This arm links a welding robot's shoulder to its elbow, 610 mm apart, and stands on one side of both joints.

Depths are from the shoulder reducer's output face, inward positive. Shoulder output: 135 mm across, nine M10 on a 104 mm circle, in three groups of three at 22° steps, one group centred toward the elbow, depth 0. Elbow output: 105 mm, six M10 on 78, in three pairs 30° apart, one pair centred toward the shoulder, depth 20. All screws go in from outside.

Each joint ends on a 36 × 18 mm buffer round an M16 screw, which the arm carries on the line between the axes: 145 from the shoulder, meeting lugs that begin at depth 38, and 95 from the elbow, meeting lugs from depth 49.

Cables of 15 and 8 mm and a 6 mm gas hose run inside, in and out at the outer face by the joints, where an M5 clip holds the thickest. A 16 mm welding cable is clipped outside.

Each reducer is greased through the arm, by an M10 × 1 hole on its axis. At each joint's zero a 6 mm pin joins the arm to its neighbour: with the arm upright, 110 above the shoulder and 12 forward of it, and 78 below the elbow and 32 behind it.

Peak torque is 1,029 N m at the shoulder and 412 at the elbow, reversing. Stiffness matters more than weight. 400 a year.

Stiffness with cables inside calls for a closed hollow section, and at 400 a year a sand casting gives it at a fair price. Ductile iron is more than twice as stiff as aluminium and takes threads for the stops directly.

At mid-height the box is about 107 × 79 mm with 9 to 10 mm walls. The shoulder's peak gives 1,029,000 / 89,000 = 12 MPa there. One core forms the inside. It rests in the open recesses at both hubs, which then let the cables in and out and give access to the screws.

The hub floors are 16 mm thick, 14 under the screw heads. The outputs sit in 3 mm deep bores to H7, which centre them. The stop bosses end 3 mm short of the lugs, so only the buffers touch. Three bosses on the outer face carry the welding cable's clips.

The model, in FreeCAD:

```python
"""Lower arm, upright, with its origin on the shoulder axis: X forward, Y inward, Z up to the elbow.

The brief's depth 0 is at Y = -68. J2 is the shoulder, J3 the elbow.
"""

import math

import FreeCAD as App
import Part
from FreeCAD import Vector


class Holes:
    def __init__(self, kind, spots, face, way, size, depth, sink=0):
        self.kind, self.spots, self.face, self.way = kind, spots, face, way
        self.size, self.depth, self.sink = size, depth, sink


class Bore:
    def __init__(self, at, face, way, steps):
        self.at, self.face, self.way = at, face, way
        self.steps = steps  # steps: (diameter, floor, is a seat)


class Cycloid:
    def __init__(self, carrier, out, out_pcd, out_angles):
        self.carrier, self.out, self.out_pcd, self.out_angles = carrier, out, out_pcd, out_angles


PITCH = {3: 0.5, 4: 0.7, 5: 0.8, 6: 1, 8: 1.25, 10: 1.5, 12: 1.75, 16: 2}
CLEARANCE = {3: 3.4, 4: 4.5, 5: 5.5, 6: 6.6, 8: 9, 10: 11, 12: 13.5, 16: 18}
COUNTERBORE = {3: 6.5, 4: 8, 5: 9.5, 6: 11, 8: 15, 10: 18, 16: 34}
LEAD_IN = 0.5
DRAFT = 1.2
STOCK = 2.5  # on cast faces that are machined


def at_angles(pcd, angles, centre=(0, 0)):
    return [(centre[0] + pcd / 2 * math.cos(math.radians(a)), centre[1] + pcd / 2 * math.sin(math.radians(a))) for a in angles]


def rounded_box(u0, u1, v0, v1, r):
    """An outline is a list of circles (u, v, r), anticlockwise, that a string is drawn round; a negative r is a hollow."""
    return [(u0 + r, v0 + r, r), (u1 - r, v0 + r, r), (u1 - r, v1 - r, r), (u0 + r, v1 - r, r)]


def grown(circles, by):
    return [(u, v, r + by) for u, v, r in circles]


LOWER_ARM = 610
CENTRE = (0, 0)
ELBOW = (0, LOWER_ARM)
RV_40E = Cycloid(135, 52, 104, [a + b for a in (90, 210, 330) for b in (-22, 0, 22)])
RV_20E = Cycloid(105, 48, 78, [a + b for a in (30, 150, 270) for b in (-15, 15)])
BUFFER_D = 36
BUFFER_SCREW = 16
BUFFER_BOSS = BUFFER_D + 2
PIN_PAD = 16
TOWER_Y = (-16, 55)
J2_STOP_RADIUS = 145
J2_PIN = (12, 110)
J3_PIN = (-32, -78)
J2_OUT_Y, J3_OUT_Y = TOWER_Y[0] - RV_40E.out, -RV_20E.out
ARM_PARTING, ARM_WALL, HUB_FLOOR, ARM_FULLNESS = -78, 9, 16, 8
SHOULDER_HUB, ELBOW_HUB = 79, 67
ARM_ROWS = [  # height, back, front, outer face, inner face
    (-SHOULDER_HUB, -SHOULDER_HUB, SHOULDER_HUB, -115, -64),
    (22, -SHOULDER_HUB, 76, -115, -64),
    (84, -79, 54, -115, -61),
    (135, -84, 32, -114, -37),
    (200, -91, 18, -112, -32),
    (300, -96, 11, -110, -31),
    (400, -94, 10, -108, -34),
    (490, -84, 21, -107, -46),
    (555, -73, 47, -106, -48),
    (LOWER_ARM - 14, -68, 65, -106, -48),
    (LOWER_ARM + ELBOW_HUB, -ELBOW_HUB, ELBOW_HUB, -106, -48),
]
SHOULDER_RECESS = [(0, 0, 68), (34, 62, 12), (-52, 62, 12)]
ELBOW_RECESS = [(*ELBOW, 56), (-46, LOWER_ARM - 50, 12), (22, LOWER_ARM - 50, 12)]
ARM_SCOOP, SCOOP_AT, SCOOP_TILT = rounded_box(-30, 30, 0, 90, 20), (-37, -38, 405), 4  # a shallow hollow in the inner face, which runs out toward the elbow
J3_STOP_RADIUS, CLIP_Y = 95, -116
J2_OUT_SEAT = Bore(CENTRE, J2_OUT_Y + 3, -1, [(RV_40E.carrier, J2_OUT_Y, True), (44, J2_OUT_Y - 3, False)])
J3_OUT_SEAT = Bore(ELBOW, J3_OUT_Y + 3, -1, [(RV_20E.carrier, J3_OUT_Y, True), (36, J3_OUT_Y - 3, False)])
J2_OUT_HOLES = Holes("clear", at_angles(RV_40E.out_pcd, RV_40E.out_angles), J2_OUT_Y - HUB_FLOOR, 1, 10, HUB_FLOOR, 2)
J3_OUT_HOLES = Holes("clear", at_angles(RV_20E.out_pcd, RV_20E.out_angles, ELBOW), J3_OUT_Y - HUB_FLOOR, 1, 10, HUB_FLOOR, 2)
HUB_WEB_Y, HUB_WEB_TOP, HUB_POCKET = J2_OUT_HOLES.face - 6, 44, 12  # the hub's screws stand in three pockets of a web
HUB_POCKETS = [[*[(*spot, HUB_POCKET) for spot in J2_OUT_HOLES.spots[k : k + 3]], (*CENTRE, HUB_POCKET + 1 - RV_40E.out_pcd / 2)] for k in (0, 3, 6)]
J2_GREASE = Holes("tapped", [CENTRE], HUB_WEB_Y, 1, 10, J2_OUT_Y - 3 - HUB_WEB_Y)
J3_GREASE = Holes("tapped", [ELBOW], J3_OUT_Y - HUB_FLOOR, 1, 10, HUB_FLOOR - 3)
J2_STOP_TAP = Holes("tapped", [(0, J2_STOP_RADIUS)], -33, -1, BUFFER_SCREW, 25)
J3_STOP_TAP = Holes("tapped", [(0, LOWER_ARM - J3_STOP_RADIUS)], -22, -1, BUFFER_SCREW, 40)
ARM_PIN_HOLES = [Holes("reamed", [J2_PIN], J2_STOP_TAP.face, -1, 6, 36), Holes("reamed", [(J3_PIN[0], LOWER_ARM + J3_PIN[1])], J3_STOP_TAP.face, -1, 6, 44)]
ARM_BOSSES = [(tap, BUFFER_BOSS) for tap in (J2_STOP_TAP, J3_STOP_TAP)] + [(hole, PIN_PAD) for hole in ARM_PIN_HOLES]
CLIP_TAPS = Holes("blind", [(-34, 120), (-60, 305), (-54, 465)], CLIP_Y, 1, 5, 9)
HARNESS_TAPS = [Holes("blind", [spot], holes.face, 1, 5, 8) for spot, holes in (((-52, 63), J2_OUT_HOLES), ((-46, 560), J3_OUT_HOLES))]
ARM_FACES = [  # spot faces: place, diameter, level, open side
    (CENTRE, RV_40E.carrier + 16, J2_OUT_SEAT.face, 1),
    (ELBOW, RV_20E.carrier + 17, J3_OUT_SEAT.face, 1),
    *[(hole.spots[0], d + 3, hole.face, 1) for hole, d in ARM_BOSSES],
    *[(spot, 20, CLIP_Y, -1) for spot in CLIP_TAPS.spots],
]
LEAN = math.tan(math.radians(DRAFT))


def point(spot, h):
    return Vector(spot[0], h, spot[1])


def string_arcs(circles):
    """Where the string of an outline meets, tops and leaves each circle."""
    normals = []
    for (u0, v0, r0), (u1, v1, r1) in zip(circles, circles[1:] + circles[:1]):
        normals.append(math.atan2(v1 - v0, u1 - u0) - math.acos((r0 - r1) / math.hypot(u1 - u0, v1 - v0)))
    arcs = []
    for (u, v, r), a, b in zip(circles, normals[-1:] + normals[:-1], normals):
        sweep = (b - a) % math.tau if r >= 0 else -((a - b) % math.tau)
        arcs.append([(u + r * math.cos(t), v + r * math.sin(t)) for t in (a, a + sweep / 2, b)])
    return arcs


def outline(circles, h):
    """The wire of an outline, across Y at h."""
    arcs = [[point(p, h) for p in arc] for arc in string_arcs(circles)]
    edges = []
    for arc, following in zip(arcs, arcs[1:] + arcs[:1]):
        edges.append(Part.Arc(*arc).toShape())
        edges.append(Part.LineSegment(arc[2], following[0]).toShape())
    return Part.Wire(edges)


def drafted(circles, h0, h1, parting, size_at, edge=(0, 0), draft=DRAFT):
    """A cast block from h0 to h1 that narrows away from the parting; it has the outline's size at size_at, and rounded end edges."""
    lean = math.tan(math.radians(draft))
    wires = [outline(grown(circles, lean * (abs(size_at - parting) - abs(h - parting))), h) for h in (h0, h1)]
    tapered = Part.makeLoft(wires, True, True)
    for h, radius in zip((h0, h1), edge):
        if radius:
            tapered = tapered.makeFillet(radius, [e for e in tapered.Edges if abs(e.CenterOfMass.y - h) < 1e-4])
    return tapered


def spun(spot, profile):
    """A profile of (diameter, h), revolved about the spot's axis along Y; it runs to the axis."""
    corners = [(d / 2, h) for d, h in profile]
    corners = [(0, corners[0][1])] * bool(corners[0][0]) + corners + [(0, corners[-1][1])] * bool(corners[-1][0])
    points = [Vector(spot[0] + r, h, spot[1]) for r, h in corners]
    half = Part.Face(Part.makePolygon(points + points[:1]))
    return half.revolve(point(spot, 0), Vector(0, 1, 0), 360)


def rod(spot, d, h0, h1):
    return Part.makeCylinder(d / 2, abs(h1 - h0), point(spot, min(h0, h1)), Vector(0, 1, 0))


def drill_depth(holes):
    """To the shoulder of the tap drill under a blind thread."""
    return holes.depth + 3 * PITCH[holes.size]


def drilled(*patterns):
    """The cutters of hole patterns: blind or through threads, clearance holes with their counterbores, and reamed holes."""
    cutters = []
    for holes in patterns:
        d = holes.size
        if holes.kind == "blind":
            core = d - PITCH[d]
            profile = [(d, -1), (d, holes.depth), (core, holes.depth), (core, drill_depth(holes)), (0, drill_depth(holes) + core / 2 * math.tan(math.radians(20)))]
        elif holes.kind == "clear":
            profile = [(COUNTERBORE[d], -STOCK - 1), (COUNTERBORE[d], holes.sink), (CLEARANCE[d], holes.sink), (CLEARANCE[d], holes.depth + 0.5)]
        else:
            profile = [(d, -0.5), (d, holes.depth + 0.5)]
        profile = [(size, holes.face + holes.way * h) for size, h in profile]
        cutters += [spun(spot, profile) for spot in holes.spots]
    return cutters


def bored(*bores):
    """The cutters of stepped bores; each seat has a lead-in."""
    cutters = []
    for bore in bores:
        profile, top = [], bore.face
        for d, floor, seat in bore.steps:
            mouth = d + 2 * LEAD_IN * seat
            if not profile:
                profile.append((mouth, top - bore.way * (STOCK + 1)))
            profile.append((mouth, top))
            if seat:
                profile.append((d, top + bore.way * LEAD_IN))
            profile.append((d, floor))
            top = floor
        cutters.append(spun(bore.at, profile))
    return cutters


def spline(points, start, end):
    """A cubic through the points at the parameters 0, 1, 2..., with the given end derivatives."""
    parts, ratios = [start], [0]
    for a, b in zip(points, points[2:]):
        ratio = 1 / (4 - ratios[-1])
        parts.append(((b - a) * 3 - parts[-1]) * ratio)
        ratios.append(ratio)
    speeds = [end]
    for part, ratio in zip(parts[::-1], ratios[::-1]):
        speeds.append(part - speeds[-1] * ratio)
    speeds = speeds[::-1]
    last = len(points) - 1
    poles = [points[0], points[0] + start * (1 / 3)]
    for i in range(1, last):
        poles.append(points[i] * 2 - points[i + 1] + speeds[i] * (2 / 3) + speeds[i + 1] * (1 / 3))
    poles += [points[-1] - end * (1 / 3), points[-1]]
    curve = Part.BSplineCurve()
    curve.buildFromPolesMultsKnots(poles, [4] + [1] * (last - 1) + [4], [float(k) for k in range(last + 1)], False, 3)
    return curve.toShape()


def section(x, y0, y1, z0, z1, n, mid, slope):
    """A full, rounded outline at the height x, from y0 to y1 along X and z0 to z1 along Y, whose halves lean in from mid by the slope."""
    y, half, edges = (y0 + y1) / 2, (y1 - y0) / 2, []
    for high in (z1 - mid, z0 - mid):
        lean = min(slope * abs(high), 0.6 * half)
        turns = [k * math.pi / 400 for k in range(401)]
        rise = [abs(math.sin(t)) ** (2 / n) if 0 < k < 400 else 0 for k, t in enumerate(turns)]
        fine = [Vector(y + (half - lean * r) * math.copysign(abs(math.cos(t)) ** (2 / n), math.cos(t)), mid + high * r, x) for t, r in zip(turns, rise)]
        run = [0]
        for a, b in zip(fine, fine[1:]):
            run.append(run[-1] + (b - a).Length)
        points, i = [fine[0]], 0
        for k in range(1, 16):
            s = run[-1] * k / 16
            while run[i + 1] <= s:
                i += 1
            points.append(fine[i] + (fine[i + 1] - fine[i]) * ((s - run[i]) / (run[i + 1] - run[i])))
        points.append(fine[-1])
        ways = []
        for way in (1, -1):
            direction = Vector(-lean, way * high, 0)
            ways.append(direction * (run[-1] / 16 / direction.Length))
        edges.append(spline(points, *ways))
    return Part.Wire(edges)


def barrel(row, depth):
    """Rows that close an end round Y over the depth."""
    x, y0, y1, z0, z1, n, mid = row
    y, out = (y0 + y1) / 2, []
    for f in (0.12, 0.2, 0.3, 0.4, 0.5, 0.6, 0.7, 0.8, 0.87, 0.93, 0.97, 0.99, 1):
        fz = 1 - (1 - f) ** 4 * 0.3
        out.append((x + depth * (1 - math.sqrt(1 - f * f)), y + (y0 - y) * f, y + (y1 - y) * f, mid + (z0 - mid) * fz, mid + (z1 - mid) * fz, n, mid))
    return out


def even(rows, count=40):
    """Rows at even steps, on curves that pass through the given ones and never overshoot them."""
    steps = [math.hypot(b[0] - a[0], max(abs(v - u) for u, v in zip(a[1:5], b[1:5]))) for a, b in zip(rows, rows[1:])]
    rates = [[(v - u) / h for u, v in zip(a, b)] for a, b, h in zip(rows, rows[1:], steps)]
    slopes = [rates[0], *([2 * p * q / (p + q) if p * q > 0 else 0 for p, q in zip(a, b)] for a, b in zip(rates, rates[1:])), rates[-1]]
    out = []
    for i in range(count):
        s, k = i * sum(steps) / (count - 1), 0
        while k < len(steps) - 1 and s > steps[k]:
            s, k = s - steps[k], k + 1
        t, h = s / steps[k], steps[k]
        out.append([(1 + 2 * t) * (1 - t) ** 2 * a + t * (1 - t) ** 2 * h * p + t * t * (3 - 2 * t) * b + t * t * (t - 1) * h * q for a, b, p, q in zip(rows[k], rows[k + 1], slopes[k], slopes[k + 1])])
    return out


def lofted(rows, count=40):
    """A smooth solid up Z through rows (x, y0, y1, z0, z1, fullness, parting), with draft."""
    rows = even(rows, count)
    near = [(rows[max(k - 1, 0)], rows[min(k + 1, len(rows) - 1)]) for k in range(len(rows))]
    steep = [min(math.hypot(1, max(abs(b[1] - a[1]), abs(b[2] - a[2])) / (b[0] - a[0])), 4) for a, b in near]
    return Part.makeLoft([section(*r, LEAN * s) for r, s in zip(rows, steep)], True, False, False, 8)


def boss(spot, d, foot, top):
    """A round cast boss that narrows from its foot to d at its top."""
    return spun(spot, [(d + 4 * LEAN * abs(top - foot), foot), (d, top)])


def arm_skin():
    rows = [(*row, ARM_FULLNESS, ARM_PARTING) for row in ARM_ROWS]
    skin = lofted(barrel(rows[0], SHOULDER_HUB) + rows[1:-1] + barrel(rows[-1], -ELBOW_HUB)[::-1])
    scoop = drafted(ARM_SCOOP, 0, 10, 10, 0, (4, 0), 35)
    scoop.Placement = App.Placement(Vector(*SCOOP_AT), App.Rotation(Vector(1, 0, 0), SCOOP_TILT))
    skin = skin.cut(scoop)
    bosses = [
        boss(CENTRE, RV_40E.carrier + 11, ARM_PARTING, J2_OUT_SEAT.face + STOCK),
        boss(ELBOW, RV_20E.carrier + 12, ARM_PARTING, J3_OUT_SEAT.face + STOCK),
    ]
    bosses += [boss(hole.spots[0], d, ARM_PARTING + 10, hole.face + STOCK) for hole, d in ARM_BOSSES]
    bosses += [boss(spot, 16, ARM_PARTING, CLIP_Y - STOCK) for spot in CLIP_TAPS.spots]
    for each in bosses:
        skin = skin.fuse(each).removeSplitter()
    return skin


def arm_room():
    rows = [(h, x0 + ARM_WALL + 1, x1 - ARM_WALL - 1, y0 + ARM_WALL, y1 - ARM_WALL - 1, ARM_FULLNESS - 2, (y0 + y1) / 2) for h, x0, x1, y0, y1 in ARM_ROWS[3:-3]]
    first = (64, -56, 38, -107, J2_OUT_HOLES.face - 1, ARM_FULLNESS - 2, -96)
    second = (92, -68, 36, -107, -72, ARM_FULLNESS - 2, -90)
    last = (LOWER_ARM - 52, -50, 26, -98, J3_OUT_HOLES.face - 1, ARM_FULLNESS - 2, -81)

    web = drafted(rounded_box(-SHOULDER_HUB, SHOULDER_HUB, -SHOULDER_HUB, HUB_WEB_TOP, 5), HUB_WEB_Y, ARM_PARTING, 0, ARM_PARTING, (2, 0))
    web = web.cut([drafted(pocket, HUB_WEB_Y - 1, J2_OUT_HOLES.face, -150, J2_OUT_HOLES.face, (0, 2)) for pocket in HUB_POCKETS])

    room = lofted([first, second, *rows, last], 24)
    room = room.cut([rod(tap.spots[0], 2 * BUFFER_SCREW, tap.face, tap.face - tap.depth) for tap in (J2_STOP_TAP, J3_STOP_TAP)])
    room = room.cut([rod(spot, 16, CLIP_Y, CLIP_Y + 17) for spot in CLIP_TAPS.spots])
    room = room.fuse(drafted(SHOULDER_RECESS, -150, J2_OUT_HOLES.face, -150, J2_OUT_HOLES.face, (0, 4))).removeSplitter()
    room = room.fuse(drafted(ELBOW_RECESS, -150, J3_OUT_HOLES.face, -150, J3_OUT_HOLES.face, (0, 4))).removeSplitter()
    return room.cut(web)


arm = arm_skin().cut(arm_room())
arm = arm.cut([rod(spot, d, y, y + way * 12) for spot, d, y, way in ARM_FACES])
arm = arm.cut(bored(J2_OUT_SEAT, J3_OUT_SEAT))
arm = arm.cut(drilled(J2_OUT_HOLES, J3_OUT_HOLES, J2_GREASE, J3_GREASE, J2_STOP_TAP, J3_STOP_TAP, *ARM_PIN_HOLES, CLIP_TAPS, *HARNESS_TAPS))

result = arm.removeSplitter()
Part.show(result)
```
